- Lid of a warm box over the avionics of a stratospheric aircraft. Inside it must stay above 0 °C with -70 °C outside; the roof may lose 20 W.
- Datum: middle of the metal plate under the box.
- The box's walls measure 330 × 340 mm outside and end 80 mm above the plate.
- Two M6 rods come up at (0, ±85) mm. Nuts on 30 mm washers press the roof down.
- Three plugs go in from above with the box closed: two of 40 mm at (-99, ±60) and one of 20 mm at (-99, 0). They seat 70 mm above the plate; the smaller is 46 mm tall.
- Twelve a year.

Heat sets the thickness. At 20 mm, foam of 0.035 W/mK loses 0.112 m² × 0.035 / 0.02 × 70 K = 14 W, inside the 20 W allowed. At that thickness the smaller plug still stands 16 mm proud, enough to grip. A roof of 40 mm would bury it.

The outline is the walls' own, 330 × 340 mm, so the roof rests on all four and is bonded to them. The whole hood then lifts off in one piece.

The plugs' holes are 42 and 22 mm, 1 mm larger all round than the plugs. They turn freely when screwed in, and little warm air escapes. The rods pass through 16 mm holes, which allow for rods that stand a little off, and the 30 mm washers still cover them. It is a flat piece with five round holes, so it is cut from sheet by laser.

CAD program (CadQuery, mm):

```python
"""Hood roof. z = 0 is its underside, 80 mm above the metal plate."""

import cadquery as cq

PLUGS = {"Bus": (32, 12, 40, 70), "Motor": (28, 12, 36, 55), "Signal": (12, 8.5, 20, 46)}  # thread, its length, body, its length
TIE_Y = 85
CELLS = (140, 145, 590)
CELL_GAP = 10
LAGGING = 20
POWER_AT = (-99, 0)
POWER_SOCKETS = [("Bus", -60), ("Bus", 60), ("Signal", 0)]  # kind of plug, y
BOX_X, BOX_Y = (2 * size + CELL_GAP + 2 * LAGGING for size in CELLS[:2])

TIE_HOLES = [(0, -TIE_Y), (0, TIE_Y)]
holes = [([(POWER_AT[0], y)], PLUGS[kind][2] + 2) for kind, y in POWER_SOCKETS]
size = (BOX_X, BOX_Y)
thickness = LAGGING

pad = cq.Workplane("XY").box(*size, thickness, centered=(True, True, False))
for places, d in [(TIE_HOLES, 16), *holes]:
    pad = pad.cut(cq.Workplane("XY").pushPoints(places).circle(d / 2).extrude(thickness))

result = pad
```
